Between a lifting column's 119 mm square head and a robot arm's foot, 245 mm across, an adapter must pass on up to 960 N m of tilt and 960 N m of twist, when the arm stops on its brakes. From the head's top and axis, long M10 screws go down at ±45.2 mm both ways; the foot has six M10 bolts on a 210 mm circle, the first at 30°, which reach 16 mm below it, and takes two 8 mm dowels at 0° and 180°; a cable hanger below has M6 screws at (−82, 69.5) and (−60, 69.5), reaching up 9 mm. A 2 mm sheet cover with a 231 mm hole lies 15 mm up, on 11 mm posts at ±114 × ±129 mm, and the arm must not rest on it; two M16 cable glands go through it at (−101, 92) and (−76, 117), with nuts under it, 22 mm across flats and 5 mm high; indoors, 60 a year.

The arm needs a hard, true seat, although a thin cover lies at almost the same height. So the plate has two levels: a 15 mm octagon, 245 mm across flats, that carries the cover, and a 230 mm boss that rises to 18 mm. The cover's top lies at 17 mm, so the foot stands 1 mm clear of it. The octagon's cut corners keep away from the four posts, and one of them passes both glands' nuts, whose corners reach out 12.7 mm, by (101 + 92) / √2 − 122.5 − 12.7 = 1.3 mm.

The plate is 6061-T6, laser-cut, then faced on both sides and milled round the boss, since the arm's squareness depends on these faces.

The column's screws are countersunk, so that nothing stands up under the foot. Tilt loads the worst foot bolt with 4 × 960 / (6 × 0.21) = 3.0 kN, over 16 mm of thread. The dowels can take the whole twist: 960 / 0.21 = 4.6 kN each, or 57 MPa on a hole 8 mm wide and 10 mm deep. The hanger's threads are blind, so the seat stays whole.

CAD program (FreeCAD, mm):

```python
"""Arm plate."""

from math import cos, radians, sin

import FreeCAD as App
import Part
from FreeCAD import Vector

REAM_ROOM = 0.6
PITCH = {3: 0.5, 4: 0.7, 5: 0.8, 6: 1, 8: 1.25, 10: 1.5, 12: 1.75, 16: 2}
CLEAR = {3: 3.4, 4: 4.5, 5: 5.5, 6: 6.6, 8: 9, 10: 11}
SINK = 2.24  # ISO 10642 head, in thread diameters
FOOT_PCD = 210
FOOT_BOLTS = 6
OUTER_W = 163
INNER_PORT = 45.2
ARM_PLATE_D, ARM_PLATE_T = 245, 15
ARM_SEAT_D, ARM_SEAT_Z = 230, 18  # a faced boss that rises through the sheet cover, so that the arm's foot stands on the plate
DRAG_X = -71
DRAG_SPACER = 6
HANGER_SCREWS = (11, 18)
UP = Vector(0, 0, 1)
DOWN = Vector(0, 0, -1)


def circle_points(r, count, start=0):
    return [(r * cos(radians(start + 360 * k / count)), r * sin(radians(start + 360 * k / count))) for k in range(count)]


def corners(x, y):
    return [(x, y), (-x, y), (-x, -y), (x, -y)]


def sunk(place, m, depth):
    """A countersunk clearance hole, down through the plate."""
    r, head = CLEAR[m] / 2, SINK * m / 2
    sink = head - r
    return [Part.makeCone(head, r, sink, place, DOWN),
            Part.makeCylinder(r, depth - sink, place + DOWN * sink, DOWN)]


def blind(place, direction, r, depth, core, deep):
    """A blind hole: its full bore, then the narrower core drill and its point."""
    return [Part.makeCylinder(r, depth, place, direction),
            Part.makeCylinder(core, deep - depth, place + direction * depth, direction),
            Part.makeCone(core, 0, 0.6 * core, place + direction * deep, direction)]


def reamed(place, direction, d, depth):
    return blind(place, direction, d / 2, depth, d / 2 - 0.04, depth + REAM_ROOM)


def tapped(place, direction, m, depth):
    """A blind thread, drilled two pitches deeper."""
    return blind(place, direction, m / 2, depth, (m - PITCH[m]) / 2, depth + 2 * PITCH[m])


FOOT_BOLT_POINTS = circle_points(FOOT_PCD / 2, FOOT_BOLTS, 30)
FOOT_DOWEL_POINTS = circle_points(FOOT_PCD / 2, 2)

DRAG_Y = OUTER_W / 2 + DRAG_SPACER  # the cable hanger's outer face
HANGER_POINTS = [(DRAG_X + k * HANGER_SCREWS[0], DRAG_Y - HANGER_SCREWS[1]) for k in (-1, 1)]


def arm_plate_holes():
    cutters = []
    for x, y in corners(INNER_PORT, INNER_PORT):
        cutters += sunk(Vector(x, y, ARM_SEAT_Z), 10, ARM_SEAT_Z)
    for x, y in FOOT_BOLT_POINTS:
        cutters.append(Part.makeCylinder(10 / 2, ARM_SEAT_Z, Vector(x, y, 0)))
    for x, y in FOOT_DOWEL_POINTS:
        cutters += reamed(Vector(x, y, ARM_SEAT_Z), DOWN, 8, 10)
    for x, y in HANGER_POINTS:
        cutters += tapped(Vector(x, y, 0), UP, 6, 11)
    return cutters


def arm_plate_body():
    points = [Vector(x, y, 0) for x, y in circle_points(ARM_PLATE_D / 2 / cos(radians(22.5)), 8, 22.5)]
    octagon = Part.Face(Part.makePolygon(points + [points[0]]))
    body = octagon.extrude(Vector(0, 0, ARM_PLATE_T))
    upright = [e for e in body.Edges if e.BoundBox.ZLength > ARM_PLATE_T / 2]
    return body.makeFillet(8, upright)


plate = arm_plate_body()
plate = plate.fuse(Part.makeCylinder(ARM_SEAT_D / 2, ARM_SEAT_Z)).removeSplitter()
plate = plate.cut(arm_plate_holes())

result = plate
Part.show(result)
```
